Design the visible outer half of an artificial hand's middle finger, from the middle joint to the tip, which should look natural and end about 50 mm beyond the joint. From the joint's axis, a metal hinge reaches into it: a tang 9 mm wide and 5 mm high that ends at 17 mm, with a hub that reaches about 5 mm from the axis and an eye of 3 mm radius 3.5 mm forward and 5.5 mm toward the palm. The inner finger's two cheeks, 14.4 mm across outside and rounded to 5 mm radius about the axis, must stay clear while the joint bends 104° toward the palm. A rubber pad with a flat back, 19 mm long, covers the palm side of the tip and pinches with 12 N; a bag may pull with 110 N, 20 mm from the joint. Ten are made a year, for use in sweat and damp.

A finger has no flat faces to mill from, and ten a year don't pay for a mould, so it is printed in resin, tip up.

The body is solid, about 13 mm wide and 12 mm high, and tapers to a domed tip. It runs 32 mm straight and then 21 mm at a fixed bend of 20°, which turns the pad toward the thumb without another joint. The tip lies 52 mm beyond the axis. A groove of 4 mm radius across the palm side marks the crease.

The pocket follows the hinge with 0.15 mm round its sides for glue, while the tang's end stands on its floor. It leaves about 1.8 mm of wall at each side. The bag pulls just beyond the tang's end, so metal carries most of the bending.

Round the joint the body is cut back to 5.5 mm radius, 0.5 mm clear of the cheeks, and on a slant below, where they arrive as the finger shuts. The pad gets a flat seat 1.5 mm below the tip's centre line.

CAD program (CadQuery, mm):

```python
"""Long outer segment."""

import math
import cadquery as cq

MIDDLE = 32  # length of the middle phalanx
TIP_LENGTH, TIP_BEND = 21, 20  # the last joint is only a shape
ELBOW_PIN = (3.5, -5.5)
LUG_L, LUG_H, GLUE_GAP = 17, 5, 0.15  # tang of the middle joint's lug
FIRST_W = 16
END_R = 5
TONGUE_W = 9
PAD_START, PAD_DEPTH = -19, -1.5  # the pad's seat, from the fingertip
OUTER_ROWS = [(-21, -6, 6.5, -6.5, 6.5, 3), (-14, -6, 5.5, -6, 6, 2.6), (0, -5, 4.5, -6, 6, 2.4)]
CREASE, CREASE_R = (-22.5, -9), 4  # across the palm side of the last joint
HOOD_X = 3  # the outer segment's hood over the middle joint ends here, in a land of 1 mm


def section(x, y0, y1, z0, z1, n, steps=16):
    """The outline across X at x: y0 to y1 wide, z0 to z1 high. n: 2 an ellipse, 6 nearly square."""
    y, half, mid, edges = (y0 + y1) / 2, (y1 - y0) / 2, (z0 + z1) / 2, []
    for high in (z1 - mid, z0 - mid):
        fine = []
        for k in range(401):
            t = k * math.pi / 400
            across = math.copysign(abs(math.cos(t)) ** (2 / n), math.cos(t))
            rise = abs(math.sin(t)) ** (2 / n) if 0 < k < 400 else 0
            fine.append(cq.Vector(x, y + half * across, mid + high * rise))
        run = [0.0]
        for a, b in zip(fine, fine[1:]):
            run.append(run[-1] + (b - a).Length)
        points, i = [fine[0]], 0
        for k in range(1, steps):
            s = run[-1] * k / steps
            while run[i + 1] <= s:
                i += 1
            points.append(fine[i] + (fine[i + 1] - fine[i]) * ((s - run[i]) / (run[i + 1] - run[i])))
        points.append(fine[-1])
        speed = math.copysign(run[-1] / steps, high)
        ways = [cq.Vector(0, 0, speed), cq.Vector(0, 0, -speed)]
        edges.append(cq.Edge.makeSpline(points, tangents=ways, parameters=list(range(steps + 1)), scale=False))
    return cq.Wire.assembleEdges(edges)


def rounded(row, depth):
    """Rows that close the far end with a dome."""
    x, y0, y1, z0, z1, n = row
    y, mid = (y0 + y1) / 2, (z0 + z1) / 2
    return [(x - depth * (1 - math.sqrt(1 - f * f)), y + (y0 - y) * f, y + (y1 - y) * f, mid + (z0 - mid) * f, mid + (z1 - mid) * f, n)
            for f in (1, 0.99, 0.97, 0.93, 0.87, 0.8, 0.7, 0.6, 0.5, 0.4, 0.3, 0.2, 0.12)]


def even(rows, count=20):
    """Rows at even steps, on curves through the given ones that never overshoot them."""
    steps = [math.hypot(b[0] - a[0], max(abs(v - u) for u, v in zip(a[1:5], b[1:5]))) for a, b in zip(rows, rows[1:])]
    rates = [[(v - u) / h for u, v in zip(a, b)] for a, b, h in zip(rows, rows[1:], steps)]
    slopes = [rates[0], *([2 * p * q / (p + q) if p * q > 0 else 0 for p, q in zip(a, b)] for a, b in zip(rates, rates[1:])), rates[-1]]
    out = []
    for i in range(count):
        s, k = i * sum(steps) / (count - 1), 0
        while k < len(steps) - 1 and s > steps[k]:
            s, k = s - steps[k], k + 1
        t, h = s / steps[k], steps[k]
        out.append([(1 + 2 * t) * (1 - t) ** 2 * a + t * (1 - t) ** 2 * h * p + t * t * (3 - 2 * t) * b + t * t * (t - 1) * h * q
                    for a, b, p, q in zip(rows[k], rows[k + 1], slopes[k], slopes[k + 1])])
    return out


def belt(*circles):
    """The outline of a belt that runs anticlockwise round circles (x, y, r); r = 0 is a corner, r < 0 a hollow."""
    spans = []
    for (x0, y0, r0), (x1, y1, r1) in zip(circles, circles[1:] + circles[:1]):
        out = math.atan2(y1 - y0, x1 - x0) - math.acos((r0 - r1) / math.hypot(x1 - x0, y1 - y0))
        u, v = math.cos(out), math.sin(out)
        spans.append(((x0 + r0 * u, y0 + r0 * v), (x1 + r1 * u, y1 + r1 * v)))
    wire = cq.Workplane("XY").moveTo(*spans[0][0])
    for (_, b), (c, _) in zip(spans, spans[1:] + spans[:1]):
        wire = wire.lineTo(*b)
        if math.dist(b, c) > 1e-6:
            wire = wire.tangentArcPoint(c, relative=False)
    return wire.close()


def outer_skin(middle):
    """Middle and last phalanx as one body, about the fingertip."""
    rows = []
    bend = math.radians(TIP_BEND)
    for along, low, high, half in ((-2, -5, 6, 6.5), (middle / 2, -6, 6, 6.5)):
        x, y = (along - middle) * math.cos(bend) - TIP_LENGTH, (along - middle) * math.sin(bend)
        rows.append((x, y + low, y + high, -half, half, 3.5))
    rows += OUTER_ROWS[:-1] + rounded(OUTER_ROWS[-1], 6)
    return cq.Workplane(obj=cq.Solid.makeLoft([section(*r) for r in even(rows)]))


def lug_outline(gap=0.0):
    """The hinge's hub, eye and tang; with a gap, the pocket whose floor the tang stands on."""
    end, half, r = LUG_L - 1 - gap, LUG_H / 2, 1.6
    return belt((0.5, 1, END_R - 1 + gap), (*ELBOW_PIN, 3 + gap), (8.5, -half - r, gap - r), (end, 1 - half, 1 + gap), (end, half - 1, 1 + gap), (5.5, half + r, gap - r))


pad_room = cq.Workplane("XY").box(30, 12, 20, centered=(False, False, True)).translate((PAD_START, PAD_DEPTH - 12, 0))
crease = cq.Workplane("XY").center(*CREASE).circle(CREASE_R).extrude(FIRST_W / 2, both=True)
cheeks = belt((-12, -14, 0), (9.5, -14, 0), (0, 0, END_R + 0.5), (-12, 14, 0)).extrude(10, both=True)  # sweep of the first segment's cheeks
behind_hood = cq.Workplane("XY").box(40, 60, 40).translate((HOOD_X - 20, 0, 0))
pocket = lug_outline(GLUE_GAP).extrude(TONGUE_W / 2 + GLUE_GAP, both=True)

result = (
    outer_skin(MIDDLE)
    .cut(pad_room)
    .translate((TIP_LENGTH, 0, 0))
    .rotate((0, 0, 0), (0, 0, 1), -TIP_BEND)
    .translate((MIDDLE, 0, 0))
    .cut(cheeks)
    .cut(behind_hood)
    .cut(pocket)
    .cut(
        crease.translate((TIP_LENGTH, 0, 0))
        .rotate((0, 0, 0), (0, 0, 1), -TIP_BEND)
        .translate((MIDDLE, 0, 0))
    )
)
```
